- Foot of a small six-axis arm. It bolts to a bench and carries the first joint's drum.
- Datum: mounting plane z 0, joint axis at x 0, y 0, x forward; mm.
- Bench: four M8 on a 130 square; 6 mm pins at (72, ±45).
- Drum: seat at z 70, bore 136, 2 deep; six M6×25 from below on a 118 circle from 0°; 5 mm dowel at radius 59, 30°.
- Its drive hangs inside, 80 wide, down to z 43.
- Socket plate 106×52 at x −100, centre z 30.5; M3 at (±46, ±20) from its centre; sockets behind fill 91×34.
- Bottom plate, 1.5 thick, sunk: radius 74, rear corners radius 10 at (−86, ±43); M3 at radius 70, at 45, 120, 240, 315°.
- Tie bar: M3 at (−44, ±56), z 8.5.
- Earth: M4 in the side at (0, −78.5, 15); M4 upward at (−53, 30.5, 52).
- Loads: 150 N m tipping, 82 N m about the axis.
- Indoors; 400 a year.

The base must be a stiff foot and also a box for the drive and sockets. I cast it in A356 and temper it to T6. At 400 a year a sand pattern pays, and milling this hollow from solid would waste most of the block.

- One core forms the column and the connector box. Both are open below, so the core has support and the wiring stays within reach.
- The column's wall is about 5 mm.
- The foot is 160 mm square, with 24 mm under the bolt washers. Tipping at 150 N m across 130 mm pulls two bolts with about 580 N each.
- The roof leaves 13 mm under the M6 heads. Its opening of about 104 mm lets the 80 mm drive through.
- The bottom recess is 4 mm deep. With a 1.5 mm plate, 2.5 mm remains for button heads above the bench.

Only seats, faces and holes are milled. The rest is painted.

The model, in CadQuery:

```python
"""Base."""

import math
import cadquery as cq

PITCH = {3: 0.5, 4: 0.7}
STOCK = 2.5


def polar(radius, angle, about=(0, 0)):
    return about[0] + radius * math.cos(math.radians(angle)), about[1] + radius * math.sin(math.radians(angle))


def rounded(u0, u1, v0, v1, r):
    """A rectangle as its four corner circles."""
    return [(u1 - r, v1 - r, r), (u0 + r, v1 - r, r), (u0 + r, v0 + r, r), (u1 - r, v0 + r, r)]


DOWEL_L = {3: 8, 4: 10, 5: 16}
FOOT, FOOT_T, FOOT_CUT, FOOT_BOLTS, COLUMN_R, BASE_TOP = 160, 26, 11, 130, 70.5, 70
BOX_REAR, BOX_HALF, BOX_TOP, EARTH_SCREW = -100, 57, 61, (0, 15)
REGISTER_D = 136
REGISTER_H = 2
BAND_MOUTH = 106
BAND_SCREW_Z = 57
BAND_DOWEL = polar(59, 30)
FLOOR = [(0, 0, 74.5), (-86, 43, 10.5), (-86, -43, 10.5)]
FLOOR_SCREWS = [polar(70, angle) for angle in (45, 120, 240, 315)]
FLOOR_Z = 4
PANEL_Z = 30.5
EARTH_BOSS, EARTH_Z = polar(61, 150), 52
TIE_BAR_X = -44
TIE_BAR_Z = 8.5
TIE_BAR_SCREWS = [(TIE_BAR_X, -56), (TIE_BAR_X, 56)]


def tangents(circles):
    """For each circle of an outline, the angles at which the outline reaches and leaves it."""
    leave = [math.degrees(math.atan2(b[1] - a[1], b[0] - a[0]) - math.acos((a[2] - b[2]) / math.dist(a[:2], b[:2]))) for a, b in zip(circles, circles[1:] + circles[:1])]
    return [(leave[k - 1], leave[k - 1] + (leave[k] - leave[k - 1]) % 360) for k in range(len(circles))]


def outline(circles, level=0, inset=0):
    """Lines and arcs drawn anticlockwise round a list of circles."""
    circles = [(u, v, r - inset) for u, v, r in circles]
    arcs = [[polar(r, angle, (u, v)) for angle in (a, (a + b) / 2, b)] for (u, v, r), (a, b) in zip(circles, tangents(circles))]
    wire = level_at(level).moveTo(*arcs[0][0])
    for arc, after in zip(arcs, arcs[1:] + arcs[:1]):
        wire = wire.threePointArc(arc[1], arc[2]).lineTo(*after[0])
    return wire.close()


def level_at(z):
    return cq.Workplane("XY", origin=(0, 0, z))


def lofted(circles, levels):
    """An outline lofted through levels, each (level, inset)."""
    return cq.Workplane(obj=cq.Solid.makeLoft([outline(circles, *level).val() for level in levels], True))


def post(spot, radius, top, root, draft=1.5):
    """A round boss or core pin that widens from its top to its root."""
    height = abs(root - top)
    root_radius = radius + height * math.tan(math.radians(draft))
    return cq.Workplane(obj=cq.Solid.makeCone(radius, root_radius, height, cq.Vector(*spot, top), cq.Vector(0, 0, root - top)))


def tapped(part, spots, d, depth):
    """Cuts tapped holes at the spots of a workplane, with the tapping drill three pitches deeper."""
    part = part.cut(spots.circle(d / 2).extrude(depth))
    return part.cut(spots.circle((d - PITCH[d]) / 2).extrude(depth + 3 * PITCH[d]))


# foot and column
far, near = FOOT / 2 - 5, FOOT / 2 - FOOT_CUT - 2
foot = [
    (far, near, 5), (near, far, 5), (-near, far, 5), (-far, near, 5),
    (-far, -near, 5), (-near, -far, 5), (near, -far, 5), (far, -near, 5),
]
outer = (
    lofted(foot, [(-STOCK, 0), (FOOT_T, 0.6)])
    .faces(">Z").edges().fillet(2.5)
    .union(post((0, 0), COLUMN_R - 0.5, BASE_TOP + STOCK, FOOT_T - 5, 1.1))
)
outer = outer.edges("%CIRCLE").filter(lambda e: e.radius() > 60 and abs(e.Center().z - FOOT_T) < 0.1).fillet(3)

# connector box
outer = outer.union(
    lofted(rounded(BOX_REAR - 3.5, -30, -BOX_HALF, BOX_HALF, 6), [(-STOCK, 0), (BOX_TOP, 1.3)])
    .faces(">Z").edges().fillet(3)
)

# cored room
roof = BAND_SCREW_Z - 1.6
room = (
    cq.Workplane(obj=cq.Solid.makeCone(66.2, 65, roof + STOCK + 1, cq.Vector(0, 0, -STOCK - 1)))
    .union(
        lofted(rounded(BOX_REAR + 5.5, -20, -51.5, 51.5, 6), [(-STOCK - 1, 0), (roof - 0.5, 1.2)])
        .faces(">Z").edges().fillet(3)
    )
    .union(post((0, 0), BAND_MOUTH / 2 - 1, BASE_TOP + STOCK + 1, roof - 5))
    .cut(post(EARTH_BOSS, 6, EARTH_Z - STOCK, roof + 1))
)
piece = outer.cut(room)

# mounting face and bottom plate recess
piece = piece.cut(level_at(0).center(-27.5, 0).rect(285, 200).extrude(-STOCK))
piece = piece.cut(outline(FLOOR).extrude(FLOOR_Z))

# band screw seats and earth boss
piece = piece.cut(level_at(BAND_SCREW_Z - 2).polarArray(59, 0, 360, 6).circle(11 / 2).extrude(2))
piece = piece.cut(level_at(EARTH_Z - STOCK).pushPoints([EARTH_BOSS]).circle(16 / 2).extrude(STOCK))

# foot bolts and dowels
piece = piece.cut(level_at(0).rarray(FOOT_BOLTS, FOOT_BOLTS, 2, 2).circle(9 / 2).extrude(FOOT_T + 1))
dowels = level_at(0).pushPoints([(72, 45), (72, -45)])
piece = piece.cut(dowels.circle(6 / 2).extrude(10))
piece = piece.cut(dowels.circle(5.8 / 2).extrude(10.8))

# bottom plate screws
piece = tapped(piece, level_at(FLOOR_Z).pushPoints(FLOOR_SCREWS), 3, 8)

# tie bar seats and screws
piece = piece.cut(level_at(FLOOR_Z).center(TIE_BAR_X, 0).slot2D(2 * 56 + 12, 12, 90).extrude(TIE_BAR_Z - FLOOR_Z))
piece = tapped(piece, level_at(TIE_BAR_Z).pushPoints(TIE_BAR_SCREWS), 3, 8)

# top face and band register
piece = piece.cut(level_at(BASE_TOP).center(-17.5, 0).rect(235, 170).extrude(STOCK))
piece = piece.cut(level_at(BASE_TOP).circle(150 / 2).circle((REGISTER_D - 0.08) / 2).extrude(-REGISTER_H - 0.2))

# foot bolt seats, for ISO 7089 M8 washers
piece = piece.cut(level_at(FOOT_T - 2).rarray(FOOT_BOLTS, FOOT_BOLTS, 2, 2).circle(18 / 2).extrude(BOX_TOP + 1 - (FOOT_T - 2)))

# band screws
piece = piece.cut(level_at(BAND_SCREW_Z - 1).polarArray(59, 0, 360, 6).circle(6.6 / 2).extrude(BASE_TOP - BAND_SCREW_Z + 1))

# The seat of a pressed m6 pin, reamed under size. The drill goes right through, so that the air leaves and the pin can be driven out.
band_dowel = level_at(BASE_TOP).pushPoints([BAND_DOWEL])
piece = piece.cut(band_dowel.circle((5 - 0.2) / 2).extrude(-DOWEL_L[5] / 2 - 8))
piece = piece.cut(band_dowel.circle((5 - 0.03) / 2).extrude(-DOWEL_L[5] / 2))

# panel face, window and screws
piece = piece.cut(cq.Workplane("YZ", origin=(BOX_REAR, -17.5, 30)).rect(215, 90).extrude(-4))
panel = cq.Workplane("YZ", origin=(BOX_REAR, 0, PANEL_Z))
piece = piece.cut(panel.rect(96, 38).extrude(9).edges("|X").fillet(12))
piece = tapped(piece, panel.rarray(92, 40, 2, 2), 3, 8.5)

# earth seat and screw
earth_x, earth_z = EARTH_SCREW
piece = piece.cut(cq.Workplane("ZX", origin=(earth_x, -FOOT / 2 - 1, earth_z)).circle(10 / 2).extrude(2.5))
piece = tapped(piece, cq.Workplane("ZX", origin=(earth_x, -FOOT / 2 + 1.5, earth_z)), 4, 7.5)

# earth wire screw
piece = tapped(piece, level_at(EARTH_Z).pushPoints([EARTH_BOSS]), 4, 9)

result = piece
```
